People climb on an excavator's cab to clean lamps and glass, and pull themselves up to its door. They need something to hold with a gloved hand.

- Two go on the roof, along its left and right edges, and one beside the windscreen on the door's side. All three are the same.
- The skin is 3 mm sheet. Behind it, along each of those edges, runs a 60 mm square frame tube, and the handhold's feet must land over that tube.
- On the roof, lamps stand just inboard of the edge, ahead of x = 380 and behind x = −210 (mm, from the slewing axis).
- Load: 1.5 kN in the middle, upward, or 1 kN sideways.

A round tube of 25 mm is easy to grip in a glove. Bent into a flat U with its middle line 85 mm up, it leaves 72 mm of hand room underneath.

The feet are 470 apart, at x = −150 and 320 on the roof, which keeps the rail between the lamps. Both feet lie in one straight line, so they can follow the frame tube at any of the three places.

With a 3 mm wall the section modulus is 1,020 mm³. Pulling up with 1.5 kN gives at most 1,500 × 470 / 4 = 176 N m, or 172 MPa, about half of what S355 yields at. Sideways, the middle sees less, and each foot bends with 500 × 85 = 42.5 N m, or 42 MPa.

Two bends of 50 mm radius, twice the tube's diameter, are all the forming it needs. The ends are cut square for welding.

The model, in CadQuery:

```python
"""Roof rail."""

import cadquery as cq

STEP_TUBE = 25
ROOF_RAIL = [(-150, 0), (-150, 85), (320, 85), (320, 0)]
ROOF_RAIL_R = 50

start, (left, top), (right, _), end = ROOF_RAIL
radius = ROOF_RAIL_R

path = (
    cq.Workplane("XZ")
    .moveTo(*start)
    .lineTo(left, top - radius)
    .tangentArcPoint((left + radius, top), relative=False)
    .lineTo(right - radius, top)
    .tangentArcPoint((right, top - radius), relative=False)
    .lineTo(*end)
)

tube = (
    cq.Workplane("XY", origin=(start[0], 0, start[1]))
    .circle(STEP_TUBE / 2)
    .circle((STEP_TUBE - 6) / 2)
    .sweep(path)
)

result = tube
```
